Water rises through a pool cleaner's dirt tray to a fine mesh. A coarser layer is wanted just below the mesh, to catch most of the dirt first.

Dimensions are from the machine's vertical axis, at the layer's mid-height:
- Tray wall: radius 154.1 mm, with four wheel bays cutting in. The two on the y axis reach in to 106.1 mm and the two on the x axis to 113.1 mm; all are 66.8 mm wide. Their inner corners are rounded, to a radius of 32.4 mm on the y axis and 16.9 mm on the x axis.
- A round pod, radius 60.1 mm, passes through the middle and lifts away with the lid.
- Ribs carry the layer from below; the mesh lies 5 mm above them.

The layer must stay in the tray when the pod is lifted, leave no open gap at its edges, and come out by hand for rinsing. Chlorinated water. 50,000 a year.

The layer has to pass water, take rinsing and seal at its edges without a frame. Open-cell foam does all three, and a flat sheet can be cut on a steel-rule die in one stroke. It must be a polyether foam, since the polyester kind breaks down in water.

It is 5 mm thick, which fills the space between ribs and mesh. The outline follows the tray wall and its four bays but is 1 mm larger, to press the edge shut all round. The middle hole has a radius of 59.4 mm, 0.7 mm tight on the pod.

Die-cut foam needs that much, since it varies by about ±1 mm across a sheet this size, or 0.5 mm at each edge. At the worst cut, 0.5 mm of squeeze is left at the tray and 0.2 mm at the pod. If the sheet were only 0.3 mm tight in the tray and 0.2 mm on the pod, gaps of 0.2 mm and 0.3 mm could open there, and a sheet that is loose in the tray can come up with the pod.

The difference between the two edges matters when the lid comes off. The pod drags the foam upward, while the tray holds it. The tray's edge is about three times as long and is squeezed harder, so the foam stays with the dirt beneath it. This holds even at the worst cut: three times the length at 0.5 mm of squeeze outweighs 1.2 mm at the pod. It needs no fastening, and fingers can lift it out.

The part in build123d (millimetres):

```python
"""Filter foam."""

from functools import cache
from math import hypot
from build123d import *

BOWL_R = 157
BOWL_CORNER_R = 6
ARCH_HALF = 30.5
SIDE_ARCH_X = 116
WHEEL_AT = 139.5
FOAM_T = 5
FOAM_HOLE_R = 59.4
FOAM_INSET = 1.9


def outline(points, r=0):
    """A polygon with its corners rounded."""
    with BuildSketch() as sketch:
        with BuildLine():
            Polyline(*points, close=True)
        make_face()
        if r:
            fillet(sketch.vertices(), r)
    return sketch.sketch


def oblong(x0, x1, y0, y1, r=0):
    return outline([(x0, y0), (x1, y0), (x1, y1), (x0, y1)], r)


def grown(sketch, by):
    return Face(sketch.face().outer_wire().offset_2d(by, kind=Kind.INTERSECTION)) if by else sketch.face()


BOTH_ENDS = (Rot(0, 0, 0), Rot(0, 0, 180))


def lobed(radius, end_notch, side_notch, corner):
    """A circle with a notch at each wheel."""
    with BuildSketch() as sketch:
        Circle(radius)
        with Locations(*BOTH_ENDS):
            add([end_notch, side_notch], mode=Mode.SUBTRACT)
        fillet([v for v in sketch.vertices() if abs(hypot(v.X, v.Y) - radius) < 0.01], corner)
    return sketch.sketch


@cache
def bowl_outline(radius=BOWL_R, flare=0):
    half = ARCH_HALF + flare
    end = oblong(-half, half, WHEEL_AT - half, 2 * WHEEL_AT, half - 1)
    return lobed(radius, end, oblong(SIDE_ARCH_X - flare, 2 * WHEEL_AT, -half, half, 14 + flare), BOWL_CORNER_R)


def foam_outline():
    with BuildSketch() as sketch:
        add(grown(bowl_outline(), -FOAM_INSET))
        Circle(FOAM_HOLE_R, mode=Mode.SUBTRACT)
    return sketch.sketch


@cache
def make_filter_foam():
    """Open-cell layer under the mesh. It is 1 tight in the bowl and 0.7 on the pod, whose edge is a third as long, to hold it in the tray"""
    with BuildPart() as foam:
        with BuildSketch():
            add(foam_outline())
        extrude(amount=FOAM_T)
    return foam.part


result = make_filter_foam()
```
